- Carries the drive tyre of a 1,500 kg pallet stacker on its wheel gearbox.
- Tyre: bought press-on type, 230 mm outside, 85 wide, with a steel band of 190.0 bore.
- Gearbox output: flange 100 mm across with a 50 mm pilot and six M10 threads, 16 deep, on a 75 circle.
- The tyre's middle must lie 24 mm inboard of the flange's face, on the steering axis.
- Inboard of the flange is a neck of 96 mm; the housing widens to 176 mm across at 71 mm from the flange's face.
- Radial load 4.8 kN, drive torque up to 300 N m both ways. In an emergency stop motor and brake act together: 20 N m at 28:1, with 11% gear loss, puts up to 630 N m through the hub.
- The wheel comes off from outside for a new tyre. Dry indoor floors, 150 a year.

With its middle 24 mm inboard of the flange, the tyre has to surround the gearbox's neck. That makes the hub a dish: a web at the outer end, open inboard with a bore of 166 mm. Its rim ends 66.5 mm from the flange's face, 4.5 short of the wide housing.

It is turned from S355. Pilot bore (50.05), rim and tyre seat come from one chucking, so the tyre runs true. The seat is 190.25, a press of 0.25 mm on the band; a lip of 198 mm at the outer end stops the tyre as it goes on.

The web is 21.5 mm thick and takes six 11 mm holes. M10 screws at about 25 kN each hold 6 x 25 x 0.12 x 37.5 = 675 N m by friction, over twice the drive's peak but only 7% above the 630 N m of an emergency stop. That is too thin for braking, so the screws must be of class 10.9, tightened to about 36 kN each: 6 x 36 x 0.12 x 37.5 = 972 N m, 1.5 times the need. A 5 mm fillet joins web and rim, whose wall is 12 mm. The heads face outward, so the wheel comes off without touching the gearbox.

The part in FreeCAD (millimetres):

```python
"""Wheel hub, turned about z. z = 0 is the tyre's outer end and +z points inboard; the gearbox flange's face lies at z = 18.5."""

import math
import FreeCAD as App
import Part
from FreeCAD import Vector

WHEEL_W = 85
HUB_D = 190
HUB_BORE, HUB_WEB, HUB_FILLET, HUB_PILOT, HUB_PCD = 166, 18.5, 5, 50, 75
HUB_LIP, HUB_LIP_D, HUB_SEAT = 3, 198, HUB_D + 0.25  # the tyre is pressed on, up to the lip
CLEAR = {3: 3.4, 4: 4.5, 5: 5.5, 6: 6.6, 8: 9, 10: 11, 12: 13.5}


def sin(degrees):
    return math.sin(math.radians(degrees))


def cos(degrees):
    return math.cos(math.radians(degrees))


def circle_of(d, angles):
    return [(d / 2 * cos(a), d / 2 * sin(a)) for a in angles]


def section_points(*corners):
    """Points of a turned piece's half section, from (diameter, z) corners."""
    return [Vector(d / 2, 0, z) for d, z in corners]


def disc(d, z0, z1, at=((0, 0),)):
    """Cylinders from z0 to z1."""
    return [Part.makeCylinder(d / 2, z1 - z0, Vector(x, y, z0)) for x, y in at]


HUB_ANGLES = range(30, 360, 60)


def make_wheel_hub():
    lip = [(HUB_LIP_D - 2, -HUB_LIP), (HUB_LIP_D, 1 - HUB_LIP), (HUB_LIP_D, 0)]
    seat = [(HUB_SEAT, 0), (HUB_SEAT, WHEEL_W - 1), (HUB_SEAT - 2, WHEEL_W)]
    dish = [(HUB_BORE + 2, WHEEL_W), (HUB_BORE, WHEEL_W - 1), (HUB_BORE, HUB_WEB + HUB_FILLET)]
    web = [(HUB_BORE - 2 * HUB_FILLET, HUB_WEB), (HUB_PILOT + 2, HUB_WEB)]
    pilot = [(HUB_PILOT + 0.05, HUB_WEB - 1), (HUB_PILOT + 0.05, -HUB_LIP)]

    outside = section_points(*lip, *seat, *dish)
    inside = section_points(*web, *pilot, lip[0])
    centre = Vector(HUB_BORE / 2 - HUB_FILLET, 0, HUB_WEB + HUB_FILLET)
    middle = centre + Vector(HUB_FILLET * cos(45), 0, -HUB_FILLET * sin(45))
    fillet = Part.Arc(outside[-1], middle, inside[0]).toShape()

    edges = Part.makePolygon(outside).Edges + [fillet] + Part.makePolygon(inside).Edges
    hub = Part.Face(Part.Wire(edges)).revolve(Vector(0, 0, 0), Vector(0, 0, 1), 360)
    return hub.cut(disc(CLEAR[10], -HUB_LIP - 1, HUB_WEB + 1, circle_of(HUB_PCD, HUB_ANGLES)))


result = make_wheel_hub()
Part.show(result)
```
